- Sets the distance between the inner rings of two bearings on the rotary shaft of a soldering robot, and with it their preload.
- Shaft: ground seat, 15 mm diameter.
- Bearings: angular contact, 15 x 32 x 9 mm, back to back. Their inner rings are 20.6 mm across at the faces.
- The outer rings are held apart by a ground sleeve 49.00 mm long with a 27 mm bore, which stands still.
- A locknut pulls the inner rings together. The preload wanted, about 70 N, comes when they end up 0.01 mm closer than the outer rings.
- Turns with the shaft at up to 50 rpm, inside a closed housing.
- 400 a year.

The job is a length: 48.99 mm, which is the sleeve's 49.00 less the 0.01 mm that makes the preload. A lathe can't be trusted with a hundredth between two separate pieces. The ends are therefore ground together with the sleeve's, and this piece is then ground shorter by the preload.

It is turned from 42CrMo4 bar and reamed to 15.03 mm, so it slides over the 15 mm seat and its faces, not its bore, decide how it lies. The outside is 20 mm. That keeps it within the inner ring's 20.6 mm face, so it can't touch the balls' side, and leaves 3.5 mm to the standing sleeve. The wall of 2.5 mm gives the nut a ring of about 137 mm² to press on.

The 70 N is an estimate; the turning torque of the first spindles should confirm it.

CAD program (CadQuery, mm):

```python
"""R spacer. The shaft nut draws the inner rings onto it, which preloads the pair with about 70 N."""

import cadquery as cq

R_BEARING = (15, 32, 9)
R_SEAT = -39
R_PLATE_Z = 28
R_PRELOAD = 0.01

R_SLEEVE_L = R_PLATE_Z - R_SEAT - 2 * R_BEARING[2]
R_SPACER = (R_BEARING[0] + 0.03, 20, R_SLEEVE_L - R_PRELOAD)

bore, outside, length = R_SPACER

result = cq.Workplane("XY").circle(outside / 2).circle(bore / 2).extrude(length)
```
